This drone's propellers hang below its frame, close to the floor, and the landing gear has to keep them off it. Datum: the floor under the middle of the motor square; z up, mm.

- Frame underside at z 24.5. Two rails at x ±9.2, 3.2 wide, run from y −15 to 15, with M1.6 threads, 3 deep, at (±9.2, ±9.5).
- Between the rails a strap hangs 0.7 below the frame. Wires 1.4 thick cross under it near y ±15.
- Propeller discs: 76 diameter, centred at (±40, ±40), z 7 to 12. Lowest screw heads at z 5.7.
- Level landing at 0.8 m/s with 300 g; the heads must not touch, and the frame's corners sag 0.4 meanwhile.
- Flat, hard ground, dry, up to 40 °C.
- Quantity: 20 a year.

The way from the frame to a wide stance lies between the discs, which pass 4 mm apart. So four struts run forward, back, left and right from a central hub, each 3.4 mm wide and ending below the blades.

They have to work as springs. The landing brings 0.096 J and the heads have 5.7 mm. The struts taper, with a level section of 7 mm at the hub and 3.8 mm at the foot, for an estimated 10 N/mm together. They then give 4.7 mm at 47 N, and the frame's sag leaves about 0.6 mm, to be proved by test. The root stress is 11.7 N × 25 mm / 10 mm³ = 29 MPa.

PA12 bears that and flexes without cracking. Sintering it from powder needs no supports under the sloping struts.

The hub is 4 mm thick with a window in the middle. Two pads, 1.5 mm high, bear along the rails and leave room beside them for strap and wires.

CAD program (CadQuery, mm):

```python
"""Landing gear. Origin on the floor. The struts pass between the propeller discs."""

import cadquery as cq

UP = (True, True, False)
SIDES = (-1, 1)
FRAME_Z = 24.5  # underside, above the floor
BOW_X = 9.2
GEAR_SCREW_Y = 9.5
CORNERS = [(-1, -1), (1, -1), (1, 1), (-1, 1)]
GEAR_SCREWS = [(sx * BOW_X, sy * GEAR_SCREW_Y) for sx, sy in CORNERS]
HUB_X, HUB_Y, HUB_Z, HUB_T = 11.4, 13, 19, 4
HUB_WINDOW, HUB_CHAMFER, HUB_PAD = (12, 13), 2.5, (4.2, 23.6)
FOOT_X, FOOT_Y = 38.5, 40
STRUT_W, STRUT_RUN, STRUT_ROOT = 3.4, 3.8, 7  # width; level length of its section at the foot and at the hub: deep at the root, 10 N/mm for the four

top = HUB_Z + HUB_T
hub = cq.Workplane("XY", origin=(0, 0, HUB_Z))
window = hub.box(*HUB_WINDOW, HUB_T, centered=UP).edges("|Z").chamfer(HUB_CHAMFER)
gear = hub.box(2 * HUB_X, 2 * HUB_Y, HUB_T, centered=UP).edges("|Z").fillet(2).cut(window)

for plane, root, foot in (("XZ", HUB_X, FOOT_X), ("YZ", HUB_Y, FOOT_Y)):
    for s in SIDES:
        toe = foot + STRUT_RUN / 2
        heel_root = root + (toe - root) * HUB_T / top - STRUT_ROOT
        profile = [(heel_root, top), (root, top), (toe - 0.8, 0.6), (toe - 0.8, 0), (toe - STRUT_RUN, 0), (heel_root, HUB_Z)]
        strut = (
            cq.Workplane(plane)
            .polyline([(s * u, v) for u, v in profile])
            .close()
            .extrude(STRUT_W / 2, both=True)
        )
        gear = gear.union(strut)

# they bear along the battery rails, and leave room for the strap and the wires
pads = (
    cq.Workplane("XY", origin=(0, 0, top))
    .pushPoints([(s * BOW_X, 0) for s in SIDES])
    .box(*HUB_PAD, FRAME_Z - top, centered=UP)
)
screws = cq.Workplane("XY").pushPoints(GEAR_SCREWS).circle(2 / 2).extrude(FRAME_Z + 1)

result = gear.union(pads).cut(screws)
```
